- Hinge pin for the sprung arm that carries a robot's drive wheel.
- It passes through a fork 34.9 mm wide outside, with 4 mm cheeks bored 8 mm in line.
- Between the cheeks the arm turns on two bronze bushes, bore 8 mm, each 8 mm long, centres 18.6 mm apart.
- Motion: 5 degrees in all, back and forth, as the floor varies.
- Load: the wheel stands 28 mm to one side of the arm. With 260 N on it, the bushes press on the pin with about 400 N each, in opposite directions.
- A dealer must be able to draw it by hand, toward the robot's middle, to change a drive.
- Dry indoor floor, some dust.
- 400 a year.

The bores settle the diameter: I turn the shank to 7.96 mm, which slides in by hand and leaves little shake. The bushes' 400 N, 18.6 mm apart, ask about 240 N of each cheek, whose middle lies 6 mm outside the bush's centre. That bends the pin with 1.5 N m, or about 30 MPa, low for C45.

A head 12 mm across and 2.5 mm thick stops the pin on the inner cheek. On the far side a groove, 6 mm in diameter and 0.8 mm wide, takes a standard E-clip. It starts 0.2 mm beyond the fork, so the clip goes on without force. Pull the clip and the pin draws inward.

It is a lathe part from bar, 38.4 mm long under the head. A small 60-degree centre in the end lets the tailstock steady the shank while it is turned, and a 0.4 mm chamfer leads it into the bores.

CAD program (CadQuery, mm):

```python
"""Pivot pin."""

import math
import cadquery as cq

LEAD_IN = 0.4
PIVOT_D = 8
FORK_W = 34.925

PIN_D, PIN_HEAD, PIN_GROOVE, PIN_L, PIN_CENTRE = PIVOT_D - 0.04, (12, 2.5), (6, FORK_W + 0.2, 0.8), FORK_W + 3.5, 2

r, (head, high), (groove, at, wide) = PIN_D / 2, PIN_HEAD, PIN_GROOVE
pin = (
    cq.Workplane("XZ")
    .polyline([
        (0, -high),
        (head / 2, -high),
        (head / 2, 0),
        (r, 0),
        (r, at),
        (groove / 2, at),
        (groove / 2, at + wide),
        (r, at + wide),
        (r, PIN_L - LEAD_IN),
        (r - LEAD_IN, PIN_L),
        (PIN_CENTRE * math.tan(math.pi / 6), PIN_L),
        (0, PIN_L - PIN_CENTRE),
    ])
    .close()
    .revolve(360, (0, 0, 0), (0, 1, 0))
)

result = pin
```
